This is the floor of a sputter coater's glass chamber, 200 a year, holding 0.02 mbar in argon plasma against the atmosphere below, with threefold reserve. The glass, 160 mm outside, stands on a gasket that seals between 147 and 165 mm across; from the chamber's axis (x to user, y right), a stage socket above takes three M4 screws on a 26 mm circle at 60, 180 and 300°, while below, a pump manifold needs a 16 mm passage, seals on an O-ring between 22 and 28.6 mm and takes four M4 on a 42 mm circle at 45°. Also below are an M5 argon fitting at (30, -40), an M4 earth stud at (-60, -31), welded on without a hole, four M5 roof screws on a 130 mm circle at 45°, and a stay on M5 screws at (-75, 0) and (-48, 0), which brings in 33 N m when someone leans on the open lid.

Vacuum alone asks little of this plate. Resting on the glass it sees 1.24 × 0.1 × (77.5/10)² = 7 MPa, and about twice that at the central hole, against a yield of 170.

The threads set the thickness of 10 mm. No screw hole may break through, and the M5 holes are 8 mm deep with their drill's run-out, which leaves 2 mm of closed metal. An 8 mm plate would be pierced. The socket's three threads even stand right above the manifold's O-ring, where a through hole would leak.

The stay's 33 N m over a 27 mm screw pitch is 1.2 kN, or 86 MPa in an M5 screw.

I turn the plate from 304L, which needs no coating that could give off gas, and finish both seal faces to Ra 0.8. At 168 mm across with 0.5 mm chamfers, its flat reaches past the gasket's sealing face. Argon enters through a 2.5 mm hole above its fitting's thread.

The model, in OpenSCAD:

```openscad
// Base plate.

$fn = 96;
eps = 0.01;

CHAMBER_AT = [37, -59];
PLATE_D = 168;
BASE_T = 10;
// screw circles
BASE_CIRCLE = 130;
MANIFOLD_CIRCLE = 42;
SOCKET_CIRCLE = 26;
BASE_TAP = 6.8;
INLET_AT = [30, -40];
INLET_D = 2.5;
POST_AT = [-88, CHAMBER_AT[1]];
STAY_SCREWS = [50, 77];
PIPE_BORE = 16;
FITTING_THREAD = 5;
PORT_TAP = 5.5;
PITCH = [[4, 0.7], [5, 0.8]];
EDGE = 0.5;

// A hole from its mouth to its end, in either direction.
module bore(d, mouth, end) {
    start = mouth - sign(end - mouth) * eps;
    translate([0, 0, min(start, end)])
        cylinder(d = d, h = abs(end - start));
}

// A tapped hole with its core drilled 1.5 pitches further.
module blind_thread(d, mouth, end) {
    pitch = lookup(d, PITCH);
    bore(d, mouth, end);
    bore(d - pitch, mouth, end + 1.5 * pitch * sign(end - mouth));
}

// A round plate with both rims chamfered.
module disc(d, h, edge) {
    r = d / 2;
    rotate_extrude($fn = 288)
        polygon([
            [0, 0], [r - edge, 0], [r, edge],
            [r, h - edge], [r - edge, h], [0, h]
        ]);
}

module at(points) {
    for (p = points)
        translate(p) children();
}

function hole_circle(d, count, start = 0) =
    [for (k = [0 : count - 1])
        d / 2 * [cos(start + 360 * k / count), sin(start + 360 * k / count)]];

BASE_HOLES = hole_circle(BASE_CIRCLE, 4, 45);
MANIFOLD_HOLES = hole_circle(MANIFOLD_CIRCLE, 4, 45);
SOCKET_HOLES = hole_circle(SOCKET_CIRCLE, 3, 60);
STAY_HOLES = [for (x = STAY_SCREWS) [POST_AT[0] + x - CHAMBER_AT[0], 0]];

module plate() {
    difference() {
        disc(PLATE_D, BASE_T, EDGE);

        // pumping hole, blind threads and argon inlet
        bore(PIPE_BORE, 0, BASE_T + eps);
        at(concat(BASE_HOLES, STAY_HOLES))
            blind_thread(5, 0, BASE_TAP);
        at(MANIFOLD_HOLES)
            blind_thread(4, 0, BASE_TAP);
        at(SOCKET_HOLES)
            blind_thread(4, BASE_T, BASE_T - BASE_TAP);
        translate(INLET_AT) {
            blind_thread(FITTING_THREAD, 0, PORT_TAP);
            bore(INLET_D, 0, BASE_T + eps);
        }
    }
}

plate();
```
